This shaft carries and drives one rear wheel of a 1.3 t robot. Measure from the outer face of the wheel bearing, positive outward.

- Differential side gear: splined bore, module 1, 23 teeth, from -281 to -255. The cage round it has a bore of 26, out to -232.
- Oil seal: lip on 28, from -225 to -218. It is already in place when the shaft goes in from outside.
- Housing bore: 37 at its narrowest, from -218 to -18.
- Wheel bearing: 30 x 62 x 16, from -16 to 0.
- Hub: bore 29.98, from 0 to 58, with a keyway 8 wide; then a 6 mm washer and an M16 lock nut. The cap's inside is at 89.
- Torque: 284 N m peak.
- Wheel load at 43: 3.5 kN standing, three times that in a pothole.
- 200 a year.

The shaft both bends and twists. In a pothole the wheel bends it about the bearing's middle with 10.5 kN x 51 mm = 536 N m. On a diameter of 30 that is 202 MPa, or 222 MPa together with the torque. The relief of 20 behind the spline is weaker in torsion: 284 N m gives 181 MPa there, about 320 MPa equivalent with its bending. I choose 42CrMo4, turned, hardened at spline and seal, and ground on the seats.

The order of entry sets the diameters. The spline's tips and the length behind the relief are 25, so they pass the seal's lip and the cage. The seal runs on 28, from -227 to -213. The long middle is 35, which leaves 1 mm all round in the housing.

The shoulder at -16 stops the bearing, and the hub clamps it from outside. Bearing and hub share one seat of 30.01, which grips the hub by 0.03. A key seat 50 long backs that grip up.

Two inner corners are rounded, as the stresses above leave out their notches. The shoulder at -16 takes nearly the full bending moment, reversed at every turn. A corner as sharp as a tool's nose of 0.2 would raise the bending stress there about 3.6 times, to 730 MPa in a pothole. Its radius of 0.8, which stays inside the bearing's own of 1, holds that to about 2.3 times, or 460 MPa. At the relief's outer end, at -243, the same sharp corner would raise the 181 MPa of torsion about 2.3 times, to 420 MPa; a radius of 2 holds it to about 1.4 times, or 250 MPa.

The part in CadQuery (millimetres):

```python
"""Left half-shaft."""

import math
import cadquery as cq

BRAKE_X = 357
SPLINE_TEETH = 23
SPLINE_L = 26
NECK_D = 20
NECK_L = 12
HUB_SEAT = (30, 8, 4, 29, 50)
HUB_JOURNAL = 30.01
SEAL_JOURNAL = 28
GEARBOX_X = -60
CASE_H = 70
SHAFT_END_X = 443
SHAFT_D = 35
SIDE_GEAR_Z = {1: -10, -1: 16}


def teeth(plane, module, count, backlash):
    """An involute gear's section, 20 degrees, with a tooth on +x."""
    pitch, angle = module * count / 2, math.radians(20)
    base, tip, root = pitch * math.cos(angle), pitch + module, pitch - 1.25 * module
    involute = lambda r: math.tan(a := math.acos(min(base / r, 1))) - a
    half = lambda r: (math.pi * module / 2 - backlash) / (2 * pitch) + involute(pitch) - involute(r)
    at = lambda r, a: (r * math.cos(a), r * math.sin(a))
    low = max(base, root)
    middle = (low + 2 * tip) / 3 - module / 2
    step = math.tau / count
    section = plane.moveTo(*at(root, -half(low)))
    for k in range(count):
        a = k * step
        if root < base:
            section = section.lineTo(*at(low, a - half(low)))
        section = (
            section.threePointArc(at(middle, a - half(middle)), at(tip, a - half(tip)))
            .threePointArc(at(tip, a), at(tip, a + half(tip)))
            .threePointArc(at(middle, a + half(middle)), at(low, a + half(low)))
        )
        if root < base:
            section = section.lineTo(*at(root, a + half(low)))
        section = section.threePointArc(at(root, a + step / 2), at(root, a + step - half(low)))
    return section.close()


def keyseat(d, w, depth, z, length):
    """A DIN 6885 seat on the +x side of a shaft."""
    return cq.Workplane("YZ", origin=(d / 2 - depth, 0, z)).slot2D(length, w, 90).extrude(d / 2 + depth)


def shaft_start(s):
    return s * GEARBOX_X + SIDE_GEAR_Z[s]


def half_shaft(s):
    """z = 0 at the outer face of its wheel bearing. The radius at the shoulder stays inside the bearing's own of 1."""
    start, seal, end = shaft_start(s) - BRAKE_X, s * GEARBOX_X + CASE_H + 14 - BRAKE_X, SHAFT_END_X - BRAKE_X
    neck = start + SPLINE_L
    body = (
        cq.Workplane("XZ")
        .moveTo(0, neck)
        .lineTo(NECK_D / 2, neck)
        .lineTo(NECK_D / 2, neck + NECK_L - 2)
        .tangentArcPoint((2, 2))
        .lineTo(12.5, neck + NECK_L)
        .lineTo(12.5, seal - 18)
        .lineTo(SEAL_JOURNAL / 2, seal - 14)
        .lineTo(SEAL_JOURNAL / 2, seal)
        .lineTo(SHAFT_D / 2, seal + 6)
        .lineTo(SHAFT_D / 2, -16)
        .lineTo(HUB_JOURNAL / 2 + 0.8, -16)
        .tangentArcPoint((-0.8, 0.8))
        .lineTo(HUB_JOURNAL / 2, 55.5)
        .lineTo(14.5, 56)
        .lineTo(8, 56)
        .lineTo(8, end - 1.5)
        .lineTo(6.5, end)
        .lineTo(0, end)
        .close()
        .revolve(360, (0, 0, 0), (0, 1, 0))
    )
    spline = teeth(cq.Workplane("XY", origin=(0, 0, start)), 1, SPLINE_TEETH, 0.02).extrude(SPLINE_L)
    return body.union(spline).cut(keyseat(*HUB_SEAT))


result = half_shaft(-1)
```
